One piece is to take a servo's full torque from its last pinion to the steering arm: 6.86 N·m at stall, with 275 N sideways at the arm.

Datum: underside of the lower bearing, z = 0.
- Lower bearing: outside Ø13, z 0–3.5, round a fixed post that ends at 3.3. Upper bearing: bore 6, z 6.6–9.1.
- Pinion: 12 teeth, module 0.4, 20°, shift 0.5, z 0.85–4.7, at 10.95 mm. Ratio 3.5.
- A Ø15.0 wheel on the pinion's axis, z 4.7–6.4, passes the shaft.
- Housing: Ø18.1 up to z 4.8.
- Sealing ring: bore 5.2, cord 0.7, above the upper bearing.
- Arm: 25-tooth spline, Ø5.9, z 9.9–13.9, M3 screw.
- Sensor shaft: pressed spigot Ø3, 2.4 long, shoulder at z 3.7.
- 3,000 a year, greased.

The ratio gives 42 teeth, and a shift of −0.1 suits the 10.95 mm centres. The tip is Ø17.5, inside the Ø18.1 housing. The face is 3.5 wide, all of it covered by the pinion.

The lower bearing sits in a recess 2.5 deep, so it supports the gear almost level with the teeth. That leaves 1.37 mm of rim below the tooth roots and a web of 0.8. At the collar this web sees 6,860 / 53 = 129 MPa in shear.

The collar is Ø6.5, which passes the neighbouring wheel with 0.2 mm to spare.

The weakest shaft section is the Ø5.2 neck for the sealing ring, with the M3 thread inside it: 6,860 / 24.6 = 279 MPa in torsion.

Teeth need a hard surface, while neck and spline must be tough. 16MnCr5 allows both, as only the part below the thread is case-hardened. The gear is turned and hobbed, its spline is shaped, and its bearing seats are ground.

The part in CadQuery (millimetres):

```python
"""Output gear. Here z = 0 is the underside of its toothed wheel, 1.0 above the brief's datum."""

import math
import cadquery as cq


class Gear:
    def __init__(self, module, teeth, shift=0.0, backlash=0.02, topped=0.0):
        self.module = module
        self.teeth = teeth
        self.shift = shift
        self.backlash = backlash
        self.topped = topped

    @property
    def tip_d(self):
        return self.module * (self.teeth + 2 + 2 * self.shift) - self.topped

    @property
    def root_d(self):
        return self.module * (self.teeth - 2.5 + 2 * self.shift)


class Bearing:
    def __init__(self, bore, outside, width, wall, ball_d, balls):
        self.bore = bore
        self.outside = outside
        self.width = width
        self.wall = wall
        self.ball_d = ball_d
        self.balls = balls


SPLINE_TOP = 43.8
LEAD_IN = 0.3
EDGE = 0.15
PRESSURE_ANGLE = 20
WIDE_BACKLASH = 0.03
OUTPUT_WHEEL = Gear(0.4, 42, -0.1, WIDE_BACKLASH)
PRESS = 0.01
BEARING_PRESS = 0.008
UPPER_BEARING = Bearing(6.0, 10.0, 2.5, 0.5, 1.2, 10)  # MR106
LOWER_BEARING = Bearing(6.0, 13.0, 3.5, 0.9, 2.0, 8)  # 618/6: only this open width fits, a shielded 686 is 5 wide
OUTPUT_Z, OUTPUT_FACE, COLLAR_D, COLLAR_TOP, COLLAR_BLEND_R = 30.9, 3.5, 6.5, 5.6, 0.2
NECK_D = 5.2
NECK_L = 0.8
SEAT_TOP, OUTPUT_H = COLLAR_TOP + UPPER_BEARING.width, SPLINE_TOP - OUTPUT_Z
SPLINE_TEETH, SPLINE_D, SPLINE_ROOT_D, SPLINE_LAND, SPLINE_GAP, SPLINE_EDGE = 25, 5.9, 5.3, 0.16, 0.1, 0.4  # standard 25T servo spline, 4 long
ARM_SCREW_D, ARM_DRILL_D, ARM_THREAD_L, ARM_DRILL_L, ARM_MOUTH_D = 3.0, 2.5, 5.0, 6.5, 3.6  # M3 for the arm
RECESS_H, RACE_RELIEF_D, RACE_RELIEF_H = 2.5, 11.0, 0.2
RECESS_TOP = RECESS_H + RACE_RELIEF_H
SOCKET_D = 3.0
SOCKET_L = 2.6


def polar(r, degrees):
    return r * math.cos(math.radians(degrees)), r * math.sin(math.radians(degrees))


def rim(part, z, radius, x=0.0):
    """The round edges of that radius about the upright axis at x, at height z."""
    rounds = part.edges("%CIRCLE")
    return rounds.filter(lambda e: abs(e.radius() - radius) < 1e-4 and (e.arcCenter() - cq.Vector(x, 0, z)).Length < 1e-4)


def teeth_outline(gear, smaller=0.0):
    """Involute teeth, one centred on +x; smaller comes off the diameters and the tooth thickness."""
    alpha = math.radians(PRESSURE_ANGLE)
    base_r = gear.module * gear.teeth / 2 * math.cos(alpha)
    root_r, tip_r = (gear.root_d - smaller) / 2, (gear.tip_d - smaller) / 2
    thickness = math.pi / 2 + 2 * gear.shift * math.tan(alpha) - (gear.backlash + smaller) / gear.module

    def half_angle(r):
        roll = math.acos(min(1.0, base_r / r))
        return math.degrees(thickness / gear.teeth + math.tan(alpha) - alpha - math.tan(roll) + roll)

    foot_r, pitch = max(base_r, root_r), 360 / gear.teeth
    flank_r = (2 * foot_r + tip_r) / 3
    at = lambda r, side, tooth=0: polar(r, tooth * pitch + side * half_angle(r))
    outline = cq.Workplane("XY").moveTo(*at(root_r, -1))
    for k in range(gear.teeth):
        if root_r < foot_r:
            outline = outline.lineTo(*at(foot_r, -1, k))
        outline = (
            outline.threePointArc(at(flank_r, -1, k), at(tip_r, -1, k))
            .threePointArc(at(tip_r, 0, k), at(tip_r, 1, k))
            .threePointArc(at(flank_r, 1, k), at(foot_r, 1, k))
        )
        if root_r < foot_r:
            outline = outline.lineTo(*at(root_r, 1, k))
        outline = outline.threePointArc(polar(root_r, (k + 0.5) * pitch), at(root_r, -1, k + 1))
    return outline.close()


def spline_corners():
    """The corners of the spline's section, four to a tooth."""
    pitch, land, gap = 360 / SPLINE_TEETH, math.degrees(SPLINE_LAND / SPLINE_D), math.degrees(SPLINE_GAP / SPLINE_ROOT_D)
    tooth = [(SPLINE_ROOT_D, gap - pitch / 2), (SPLINE_D, -land), (SPLINE_D, land), (SPLINE_ROOT_D, pitch / 2 - gap)]
    return [polar(d / 2, k * pitch + angle) for k in range(SPLINE_TEETH) for d, angle in tooth]


seat_r, recess_r = (UPPER_BEARING.bore + BEARING_PRESS) / 2, (LOWER_BEARING.outside - PRESS) / 2
spline_z = SEAT_TOP + NECK_L

spline_bevel = (
    cq.Workplane("XZ")
    .polyline([(SPLINE_D / 2 - SPLINE_EDGE, OUTPUT_H), (SPLINE_D / 2 + SPLINE_EDGE, OUTPUT_H - 2 * SPLINE_EDGE),
               (SPLINE_D / 2 + SPLINE_EDGE, OUTPUT_H)])
    .close()
    .revolve(360, (0, 0, 0), (0, 1, 0))
)
shaft = (
    cq.Workplane("XZ")
    .polyline([(0, 0), (COLLAR_D / 2, 0), (COLLAR_D / 2, COLLAR_TOP), (seat_r, COLLAR_TOP),
               (seat_r, SEAT_TOP), (NECK_D / 2, SEAT_TOP), (NECK_D / 2, spline_z), (0, spline_z)])
    .close()
    .revolve(360, (0, 0, 0), (0, 1, 0))
)
gear = (
    cq.Workplane("XY")
    .workplane(offset=spline_z)
    .polyline(spline_corners())
    .close()
    .extrude(OUTPUT_H - spline_z)
    .cut(spline_bevel)
    .union(shaft)
)
gear = rim(gear, SEAT_TOP, seat_r).chamfer(EDGE)
gear = gear.union(teeth_outline(OUTPUT_WHEEL).extrude(OUTPUT_FACE))
gear = rim(gear, OUTPUT_FACE, COLLAR_D / 2).fillet(COLLAR_BLEND_R)
gear = (
    gear.faces("<Z").workplane().hole(2 * recess_r, RECESS_H)
    .faces("<Z").workplane().hole(RACE_RELIEF_D, RECESS_TOP)
    .faces("<Z").workplane().hole(SOCKET_D, RECESS_TOP + SOCKET_L)
)
gear = rim(gear, 0, recess_r).chamfer(LEAD_IN)
gear = rim(gear, RECESS_TOP, SOCKET_D / 2).chamfer(EDGE)
gear = (
    gear.faces(">Z").workplane().cskHole(ARM_SCREW_D, ARM_MOUTH_D, 90, ARM_THREAD_L)
    .faces(">Z").workplane().hole(ARM_DRILL_D, ARM_DRILL_L)
)

result = gear
```
